The two guide rods of a bumper must run parallel, yet their guides are bolted to welded brackets that are never quite true. This piece fills the gap at each guide bolt, nominally 1 mm, and will be swapped for a thinner or thicker one until the bumper slides freely. The bolts are M10, level, 180 mm apart along the guide. Around each bolt the two faces overlap by at least 25 mm sideways and 33 mm up and down. The fitter should not have to take the bolt out, and can reach the joint from below and above. The rod runs 35 mm beside the joint, and its bush loads the guide up or down with 1.7 kN at most. Two hundred a year.

Changing it with the bolt still in place calls for an open slot. I make it 11 mm wide, from the middle down to the lower edge, so the plate hangs on the M10 bolt, can't drop out while the bolt is slack, and lifts off upward.

The plate is 44 x 46 mm, at least 3 mm inside the overlap at the sides and 10 mm at top and bottom, so no corner stands out. Fingers can't reach it that deep in the gap: with the bolt slack, the fitter pushes it up from below with a strip of thinner sheet, beside the bolt, until the upper edge can be gripped, and seats the new one from above with the same strip. The bush tilts the guide with 1,700 x 35 = 60 N m; over the plate's height, with the slot taken off, that is about 5 MPa of pressure. The wide seat also keeps the guide from rocking on the bolt.

Galvanised sheet comes in steps of thickness, is even enough to measure with, and needs no paint, which would upset the fit. It is laser-cut from 1 mm, and the same outline serves for other thicknesses. The corners are rounded to 2 mm for the fitter's fingers.

The part in FreeCAD (millimetres):

```python
"""Guide shim."""

import FreeCAD as App
import Part
from FreeCAD import Vector

CLEAR = {3: 3.4, 4: 4.5, 5: 5.5, 6: 6.6, 8: 9, 10: 11, 12: 13.5}
SHIM_L, SHIM_H, SHIM_T = 44, 46, 1  # changed for a thinner or thicker one until the rods of a bumper slide freely
w = SHIM_L
h = SHIM_H
t = SHIM_T
hang = 0

plate = Part.makeBox(t, w, h, Vector(-t / 2, -w / 2, -h / 2))
corners = [e for e in plate.Edges if e.BoundBox.XLength > t / 2]
plate = plate.makeFillet(2, corners)

# slot with a round top, open at the bottom
r = CLEAR[10] / 2
x = -t / 2
left = Vector(x, -r, hang)
right = Vector(x, r, hang)
low_left = Vector(x, -r, hang - h)
low_right = Vector(x, r, hang - h)
outline = Part.Wire([
    Part.Arc(left, Vector(x, 0, hang + r), right).toShape(),
    Part.LineSegment(right, low_right).toShape(),
    Part.LineSegment(low_right, low_left).toShape(),
    Part.LineSegment(low_left, left).toShape(),
])
slot = Part.Face(outline).extrude(Vector(t, 0, 0))

result = plate.cut(slot)
Part.show(result)
```
